An electrical cabinet has two doors that meet near the middle, and needs an upright between them to shut against. Measure sideways from the cabinet's middle and inward from its front face.

- The upright joins the 2 mm steel lips above and below the door opening, 1244 mm apart and flush with the front.
- The doors' free edges are 43 mm to either side. Their flanges reach 20 mm inward.
- A 4.5 mm foam strip round each door must be squeezed to 3 mm against the upright's sides.
- Each door has a key lock. Its 20 mm barrel is centred at 80 mm and reaches 22.5 mm inward. Its cam turns just behind the barrel, from 22.6 mm inward, and reaches toward the middle as far as 54 mm. It must catch behind the upright.
- Hand forces only. Indoors, painted with the cabinet.
- 60 a year.

Each door needs a side to seal on, a landing to stop on and an edge for the cam. A hat section gives all three from one strip of 2 mm DC01 with four right-angle bends. A box tube would need landing strips welded on.

The hat is 80 mm wide outside, which leaves 3 mm to each door for the squeezed foam. Its wings lie 20 mm behind the front face, where the door flanges end. They are 2 mm thick, so the cam passes 0.6 mm behind them.

The wings' reach is the tight size. They must go beyond 54 mm for the cam to catch and stop before 70 mm, where the lock barrel begins. I end them at 64 mm: 10 mm of catch and 6 mm clear of the barrel.

The length is 1244 mm, so the ends butt against the lips and are welded there. Coating follows with the cabinet.

CAD program (FreeCAD, mm):

```python
"""Cabinet mullion. x runs sideways from the cabinet's middle and y up from mid-length; the front face is on z = 0, and inward is -z."""

import FreeCAD as App
import Part
from FreeCAD import Vector

SHEET = 2  # all panels; bends have this inside radius
TOP = 2230
DOOR_GAP = 3
CABINET_Z = (906, TOP)
CABINET_LIP = 40
CABINET_DOOR_Y = (43, 857)
CABINET_DOOR_DEEP = 20


def edges_at(shape, places):
    """Lengthwise edges through the given (x, z) places."""
    return [e for e in shape.Edges
            if any(e.CenterOfMass.distanceToPoint(Vector(x, 0, z)) < 0.001 for x, z in places)]


# Middle line of the sheet
half, deep = CABINET_DOOR_Y[0] - DOOR_GAP - SHEET / 2, -CABINET_DOOR_DEEP - SHEET / 2
end = half + 25
reach = CABINET_Z[1] - CABINET_Z[0] - 2 * CABINET_LIP

# Faces either side of the middle line
wide, narrow = half + SHEET / 2, half - SHEET / 2
upper, lower = deep + SHEET / 2, deep - SHEET / 2

outline = [
    (-end, upper), (-wide, upper), (-wide, 0), (wide, 0), (wide, upper), (end, upper),
    (end, lower), (narrow, lower), (narrow, -SHEET), (-narrow, -SHEET), (-narrow, lower), (-end, lower),
]
points = [Vector(x, -reach / 2, z) for x, z in outline]
section = Part.Face(Part.makePolygon(points + points[:1]))
part = section.extrude(Vector(0, reach, 0))

# Bends
inside = [(-wide, upper), (wide, upper), (-narrow, -SHEET), (narrow, -SHEET)]
outside = [(-narrow, lower), (narrow, lower), (-wide, 0), (wide, 0)]
part = part.makeFillet(SHEET, edges_at(part, inside))
part = part.makeFillet(2 * SHEET, edges_at(part, outside))

result = part
Part.show(result)
```
